This gear turns a toy robot's wheel, and also helps to keep the wheel on.

Interfaces, with heights from the end face of the shaft's bush:
- Shaft: steel, with a knurled seat 3.2 mm across. A 5.5 mm head closes the seat at height 4.0 mm.
- Bush: 6 mm outside, 3 mm bore. The gear turns beside it and needs a little end play.
- Driving idler: module 0.5, 20°, shifted −0.4 module, teeth at heights 0.2 to 3.2 mm. The same gear must serve at a 46-tooth idler 19.9 mm away and at a 35-tooth one 17.15 mm away; both distances include 0.1 mm of clearance.

Loads:
- 60 mN m when the motor stalls.
- 0.16 N m when a child leans on the toy and pushes it.
- A 90 N pull on the wheel, which the shaft's head passes through the gear to the bush.

Both idlers call for the same gear: 34 teeth without shift fit 19.8 and 17.05 mm, plus the clearance. It is moulded in acetal, with teeth 3 mm wide to match the idler.

The push by hand is the worst case for the teeth: 0.16 N m at 8.5 mm radius is 19 N. With a form factor of 0.37 that gives 19 / (3 × 0.5 × 0.37) = 34 MPa, about half of acetal's yield.

A 6 mm hub carries the bore on to 3.8 mm, so the knurl has more length to grip and the shaft's head has a flat to bear on. The bore is 3.14 mm, 0.06 mm under the seat. The wheel's 90 N pull squeezes the hub between head and bush over about 14 mm², or 6.4 MPa, so the press fit does not have to hold it. The gear stands 0.2 mm clear of the bush.

Each side is cored 0.6 mm deep, so the teeth shrink evenly.

CAD program (build123d, mm):

```python
"""Output gear. Z = 0 is its face toward the bush, 0.2 mm above the bush's end face; Z points to the shaft's head."""

import math
from build123d import *

BOSS_DRAFT = 1
UP = (0, 0, 1)
MODULE = 0.5
BACKLASH = 0.05
OUTPUT_Z = 34
OUTPUT_FACE = 3
OUTPUT_W = 3.8
SHAFT_GEAR = 3.2
GEAR_PRESS = 0.06


def polar(at, length, angle):
    return at[0] + length * math.cos(math.radians(angle)), at[1] + length * math.sin(math.radians(angle))


def post(at, d, root, tip, draft=BOSS_DRAFT):
    """A boss or core pin along Z that is d across at its tip."""
    high, plane = abs(tip - root), Plane((*at, root), z_dir=(0, 0, tip - root))
    return Solid.make_cone(d / 2 + high * math.tan(math.radians(draft)), d / 2, high, plane) if draft else Solid.make_cylinder(d / 2, high, plane)


def profile(points):
    """A sketch of (radius, z), to be revolved about Z."""
    return Face(Wire.make_polygon([(r, 0, z) for r, z in points]))


def turned(points):
    return Solid.revolve(profile(points), 360, Axis.Z)


def toothed(teeth, shift, z0=0):
    """The sketch of an involute spur gear of 20 degrees with a tooth on X; small pinions have short tips, and their wheels long ones."""
    pressure, pitch = math.radians(20), MODULE * teeth / 2
    base, root, tip = pitch * math.cos(pressure), pitch - MODULE * (1.25 - shift), pitch + MODULE * (shift + (0.85 if teeth < 12 else 1.15 if shift < 0 else 1))
    thick = (MODULE * (math.pi / 2 + 2 * shift * math.tan(pressure)) - BACKLASH) / (2 * pitch)
    involute = lambda angle: math.tan(angle) - angle
    half = lambda r: math.degrees(thick + involute(pressure) - involute(math.acos(min(base / r, 1))))
    start, edges = max(base, root), []
    for k in range(teeth):
        at = lambda r, way, n=k: Vector(*polar((0, 0), r, 360 * n / teeth + way * half(r)), z0)
        for way in (-1, 1):
            edges.append(Edge.make_three_point_arc(*(at(r, way) for r in (start, (start + tip) / 2, tip))))
            edges += [Edge.make_line(at(root, way), at(start, way))] if start > root else []
        edges += [Edge.make_line(at(tip, -1), at(tip, 1)), Edge.make_line(at(root, 1), at(root, -1, k + 1))]
    return Face(Wire(edges))


def bore(d, z0, z1):
    """A straight hole with a lead-in at both ends."""
    r, lead = d / 2, 0.2
    return turned([(0, z0), (r + lead, z0), (r, z0 + lead), (r, z1 - lead), (r + lead, z1), (0, z1)])


def dish(teeth, z, way):
    """The ring that is cored out of a wheel's side between hub and rim."""
    rim = MODULE * teeth / 2 - 2.1
    return turned([(3.2, z), (rim, z), (rim - 0.2, z - way * 0.6), (3.4, z - way * 0.6)])


with BuildPart() as gear:
    extrude(toothed(OUTPUT_Z, 0), OUTPUT_FACE, UP)
    add(post((0, 0), 6, OUTPUT_FACE, OUTPUT_W, 0))
    add([dish(OUTPUT_Z, OUTPUT_FACE, 1), dish(OUTPUT_Z, 0, -1), bore(SHAFT_GEAR - GEAR_PRESS, 0, OUTPUT_W)], mode=Mode.SUBTRACT)

result = gear.part
```
